We need one flange for three places in a high-vacuum pump line. Each time it joins a round neck of 159 mm outside and 153 inside to an ISO-F160 face.

Measure from the sealing face, z = 0. The standard fixes the outside at 225 mm, the centring recess at 153, and eight M10 fasteners on a 200 mm circle, the first at 22.5°. The centring ring enters the recess by 2 mm and keeps the faces 3.9 mm apart. Two flanges are held by M10 x 35 screws in threads 18 mm deep, the third by studs and nuts. The gas way should be 150 mm.

The worst steady load comes during assembly, when an 18 kg valve hangs 211 mm from the face with lighter pipework round it: about 60 N m in all. If the turbo pump's rotor crashes, 5 kg at 36,000 rpm, it twists the line far harder for an instant. The pump's cradle takes part of that twist, and these joints must hold the rest. The joint must be leak-tight, cleanable and proof against fluorine compounds. 120 pieces a year.

Stainless 304 welds to the neck without filler trouble and cleans well for vacuum. A forged ring saves boring out a solid disc. It is turned, and the eight 11 mm holes are drilled in a jig.

The thickness comes from the screws. Under 13.1 mm they would touch the bottom of their threads: 35 - 3.9 - 18. At 16 mm they grip 15.1 mm of thread, one and a half diameters. The 60 N m adds only about 150 N to the most loaded screw. In a rotor crash, each 1000 N m of twist puts 1.25 kN across each of the eight screws or studs: 1000 / (8 x 0.1). That is little for an M10 in shear, but it bends them too. They stand free for 19.9 mm between thread and head or nut, which makes 1250 N x 19.9 mm / 2 = 12.4 N m, or about 230 MPa in the 8.2 mm core, on top of the preload. Friction at the centring ring takes some of it off. The pump maker's crash torque is still to be set against this bending.

The recess is 4.5 mm deep, which leaves 2.5 mm behind the centring ring. From the back, a seat of 159.2 mm and 8 mm deep takes the neck with 0.1 mm all round, so it stands square for welding. Between recess and seat a 3.5 mm web remains. Its 150 mm bore is the gas way, and the neck stops against it. The sealing weld runs all round inside, in the corner between neck and web. A weld at the back alone would leave the 0.1 mm gap open to the vacuum, where it traps gas and can't be cleaned.

CAD program (OpenSCAD, mm):

```openscad
// Spool flange.

$fn = 360;

eps = 0.01;

// ISO-F160
ISO160_D = 225;
ISO160_T = 16;
ISO160_RECESS = 153;
ISO160_BOLT_R = 100;
ISO160_BOLT_COUNT = 8;
ISO160_BOLT_START = 22.5;
ISO_RECESS_DEPTH = 4.5;
M10_CLEARANCE = 11;
PUMP_BORE = 150;
SPOOL_D = 159;
SPOOL_SEAT = 8;

// Upright cylinder from z0 to z1.
module disc(d, z0, z1) {
    translate([0, 0, z0])
        cylinder(d = d, h = z1 - z0);
}

// Places children on a circle of radius r.
module circle_of(r, count, start = 0) {
    for (k = [0 : count - 1])
        rotate([0, 0, start + 360 * k / count])
            translate([r, 0, 0])
                children();
}

module flange() {
    difference() {
        disc(ISO160_D, 0, ISO160_T);
        disc(PUMP_BORE, -eps, ISO160_T + eps);
        disc(ISO160_RECESS, -eps, ISO_RECESS_DEPTH);
        disc(SPOOL_D + 0.2, SPOOL_SEAT, ISO160_T + eps);
        circle_of(ISO160_BOLT_R, ISO160_BOLT_COUNT, ISO160_BOLT_START)
            disc(M10_CLEARANCE, -eps, ISO160_T + eps, $fn = 96);
    }
}

flange();
```
